A safety scanner looks out of a robot's nose through an open slot in a dark pane, and this part must back the pane, tie the nose panel to a bracket and hide the robot's inside from the slot. Take the scanner's vertical axis and the foot of its optics as datum: the optics are 40 high, with a radius of 27 at the foot and 23 at the top, on a case 60 square whose status lamp must show just below them; the panel's opening is 200 wide, from 31 below to 67 above, and the panel's inner face lies about 39 ahead at its lower edge and 14 at its upper, bowed to a 1,000 radius. Beams up to 70° each side must stay free, the scanner goes in from behind, the bracket's front faces stand 8 behind the axis, with holes at ±109, 17 below and 53 above the datum, and 400 are needed a year.

Bosses, a curved plate and a deep recess in one piece mean injection moulding. Black ABS keeps the recess dark behind the pane.

The plate is 3 thick and follows the panel's inner face. At 234 by 114 it laps the opening all round, so panel and pane both bond to it.

The recess is 188 by 46 at its back wall, which stands on the scanner's axis. From there, a beam at 70° passes the panel at most about 89 off centre, at the foot of the optics, inside the side walls at 94. The walls are 3 thick with 3° of draft, so no slide is needed.

An opening as wide as the case up to the foot of the optics, and narrowing from there to their top, lets the scanner in from behind. The scanner then fills it but for some gaps, through which the robot's inside still shows from the slot. In the back wall the gap is 1 mm at the case and at the optics' top, but about 4 beside their foot: the opening must step in to 28 off centre at the foot, which evens that gap to 1. The opening also cuts through the recess's floor. There its draft widens the gap beside the case from 1 to nearly 3, and about 3 stay open between the case's front and the pane. The opening's sides must have 1° of draft instead, which keeps them within 2 of the case, and a strip of soft black foam 8 thick, on the case's front from 17 to 23 below the optics, must close the way down to the inside. In the plate, with its draft, the opening reaches 24 below the optics, so the status lamp shows.

Four bosses reach back to the bracket and take 4.2 mm tapping screws.

The part in build123d (millimetres):

```python
"""Window frame, placed as in the robot: z runs up from the ground, and the nose points to -y.
The scanner's axis meets the foot of its optics at (0, -416, 163)."""

import math
from functools import cache
from build123d import *

SIDES = (1, -1)  # the robot's left (+x), then its right
WIDTH = 700
HEM_Z = 62
SHOULDER_Z = 264
ROOF_Z = 292
WALL = 4
DRAFT = 2.5
NOSE_Y = (470, 458, 423)  # control points of the nose's profile, from hem to shoulder
TAIL_Y = 432
CROWN = (48, 18, 75)  # how far the roof's edge rolls in at nose, side and tail
NOSE_R, NOSE_CORNER_R, TAIL_R, TAIL_CORNER_R = 1000, 138, 1300, 110
WINDOW_W, WINDOW_H, WINDOW_Z, WINDOW_R = 200, 98, 181, 8
FRAME_BOSS_X, FRAME_BOSS_Z, FRAME_BOSS_Y = 109, (146, 216), 408
NICHE_W, NICHE_H, NICHE_R, NICHE_FILLET, NICHE_DRAFT = 188, 46, 3, 1.5, 3  # the scanner's niche, at its back wall
BRIDGE_Z = 111
POST_T = 6
SCANNER_Y = -416
SCANNER_Z, SCANNER_W, SCANNER_H, SCANNER_GAP = BRIDGE_Z + POST_T, 60, 46, 1
OPTICS_Z, OPTICS_H, OPTICS_R = SCANNER_Z + SCANNER_H, 40, (27, 23)  # the scanner's own optics cover, on top of its case


def polar(r, degrees, centre=(0, 0)):
    return centre[0] + r * math.cos(math.radians(degrees)), centre[1] + r * math.sin(math.radians(degrees))


def outline(points):
    """A polygon; a third number rounds that corner."""
    with BuildSketch() as s:
        with BuildLine():
            Polyline([p[:2] for p in points], close=True)
        make_face()
        for x, y, r in (p for p in points if len(p) > 2):
            fillet(s.vertices().sort_by_distance((x, y, 0))[0], r)
    return s.sketch


def grown(sketch, by):
    return Face(sketch.faces()[0].outer_wire().offset_2d(by)) if by else sketch.faces()[0]


def prism(sketch, z0, z1, plane=Plane.XY, mode=Mode.ADD):
    extrude(plane.offset(z0) * sketch, amount=z1 - z0, dir=plane.z_dir, mode=mode)


def view(degrees):
    """An upright plane that faces the nose at 0 and the left flank at 90."""
    return Plane((0, 0, 0), x_dir=polar(1, degrees), z_dir=polar(1, degrees - 90))


LAMP_ANGLE, CORNER_ANGLE = 26, 45
FRONT, LAMP_VIEW, CORNER, FLANK, REAR = (view(a) for a in (0, LAMP_ANGLE, CORNER_ANGLE, 90, 180))
FAR = 700
LEAN = math.tan(math.radians(DRAFT))


def reach(z):
    """How far nose, side and tail stand from the centre at height z; above the shoulder they roll in by a quarter ellipse."""
    t = (z - HEM_Z) / (SHOULDER_Z - HEM_Z)
    nose = (1 - t) ** 2 * NOSE_Y[0] + 2 * t * (1 - t) * NOSE_Y[1] + t * t * NOSE_Y[2]
    roll = 1 - math.sqrt(1 - min(max(z - SHOULDER_Z, 0) / (ROOF_Z - SHOULDER_Z), 1) ** 2)
    return [r - c * roll for r, c in zip((nose, WIDTH / 2 - (z - HEM_Z) * LEAN, TAIL_Y - (z - HEM_Z) * LEAN), CROWN)]


def level(z, nose, side, tail, less):
    """One level of the body: bowed ends, round corners and straight flanks."""
    ends = []
    for way, end, big, small in ((-1, nose, NOSE_R - less, NOSE_CORNER_R - less), (1, tail, TAIL_R - less, TAIL_CORNER_R - less)):
        a = math.degrees(math.acos((side - small) / (big - small)))
        centre = polar(big - small, a, (0, end - big))
        ends.append([(x, way * y) for x, y in (*(polar(small, b, centre) for b in (0, a / 2, a)), (0, end))])
    (f0, f1, f2, f3), (r0, r1, r2, r3) = ends
    left, right, arc = lambda p: (*p, z), lambda p: (-p[0], p[1], z), Edge.make_three_point_arc
    return Wire([arc(right(f2), left(f3), left(f2)), arc(left(f2), left(f1), left(f0)), Edge.make_line(left(f0), left(r0)),
                 arc(left(r0), left(r1), left(r2)), arc(left(r2), left(r3), right(r2)), arc(right(r2), right(r1), right(r0)),
                 Edge.make_line(right(r0), right(f0)), arc(right(f0), right(f1), right(f2))])


@cache
def skin(depth=0):
    """The body as one solid, so far under its outside. It runs on below the hem."""
    row = lambda z: [min(reach(z + up)[k] - out for out, up in (polar(depth, a) for a in range(91))) for k in range(3)]
    foot, rise = HEM_Z - 20 - depth, ROOF_Z - depth - SHOULDER_Z
    wall = [level(z, *row(z), depth) for z in (foot + (SHOULDER_Z - foot) * k / 3 for k in range(4))]
    crown = [level(SHOULDER_Z + rise * up, *row(SHOULDER_Z + rise * up), depth + (CROWN[1] - depth) * (1 - out)) for out, up in (polar(1, a) for a in range(0, 91, 15))]
    return Solid.make_loft(wall).fuse(Solid.make_loft(crown))


def niche(wall=0):
    """The open room before the scanner's optics, or the outside of its wall, from the scanner's axis out through the skin."""
    back, depth = FRONT.offset(-SCANNER_Y - wall) * Pos(0, OPTICS_Z + OPTICS_H / 2), 50
    with BuildSketch() as s:
        RectangleRounded(NICHE_W, NICHE_H, NICHE_R)
    cup = Solid.make_loft([(back * Pos(0, 0, h) * grown(s.sketch, wall + h * math.tan(math.radians(NICHE_DRAFT)))).outer_wire() for h in (0, depth)], ruled=True)
    return cup.fillet(NICHE_FILLET + wall, cup.faces().sort_by(Axis.Y)[-1].edges())


FRAME_BOSSES = [(s * FRAME_BOSS_X, z) for z in FRAME_BOSS_Z for s in SIDES]
FRAME_LAP, FRAME_RIM, FRAME_WALL = 10, (17, 8), 3


def frame_outline():
    with BuildSketch() as s:
        with Locations((0, WINDOW_Z - 2)):
            RectangleRounded(WINDOW_W + 2 * FRAME_RIM[0], WINDOW_H + 2 * FRAME_RIM[1], WINDOW_R)
    return s.sketch


def scanner_way():
    """The scanner slides into the niche from behind and fills this opening; its status lamp shows through the pane below."""
    half = [(SCANNER_W / 2, WINDOW_Z - WINDOW_H / 2 + FRAME_LAP), (SCANNER_W / 2, OPTICS_Z), (OPTICS_R[1], OPTICS_Z + OPTICS_H)]
    shape, back = outline(half + [(-x, z) for x, z in half[::-1]]), -SCANNER_Y - FRAME_WALL
    return Solid.make_loft([(FRONT.offset(back + h) * grown(shape, SCANNER_GAP + h * math.tan(math.radians(NICHE_DRAFT)))).outer_wire() for h in (-1, 50)], ruled=True)


def frame_bosses(cored):
    """Screw bosses of the window frame, or their cores."""
    places = [(Plane(FRONT * Pos(x, z, FRAME_BOSS_Y)), reach(z)[0] - FRAME_BOSS_Y - 15) for x, z in FRAME_BOSSES]
    return [Solid.make_cone(1.75, 1.73 - h / 100, h + 2, p) if cored else Solid.make_cone(4, 4.5, h + 12, p) for p, h in places]


@cache
def make_window_frame():
    """Backs the pane all round its slot. The matt black niche shuts the robot's inside off from the scanner's opening."""
    with BuildPart() as p:
        prism(frame_outline(), 100, FAR, FRONT)
        add(skin(WALL + FRAME_WALL), mode=Mode.SUBTRACT)
        add(frame_bosses(False))
        add(niche(FRAME_WALL))
        add(skin(WALL), mode=Mode.INTERSECT)
        add(niche(), mode=Mode.SUBTRACT)
        wall, plate = niche(FRAME_WALL).shell(), skin(WALL + FRAME_WALL).shell()
        fillet([e for e in p.edges() if max(wall.distance_to(e @ 0.5), plate.distance_to(e @ 0.5)) < 0.01], NICHE_FILLET)
        add(scanner_way(), mode=Mode.SUBTRACT)
        add(frame_bosses(True), mode=Mode.SUBTRACT)
    return p.part


result = make_window_frame()
```
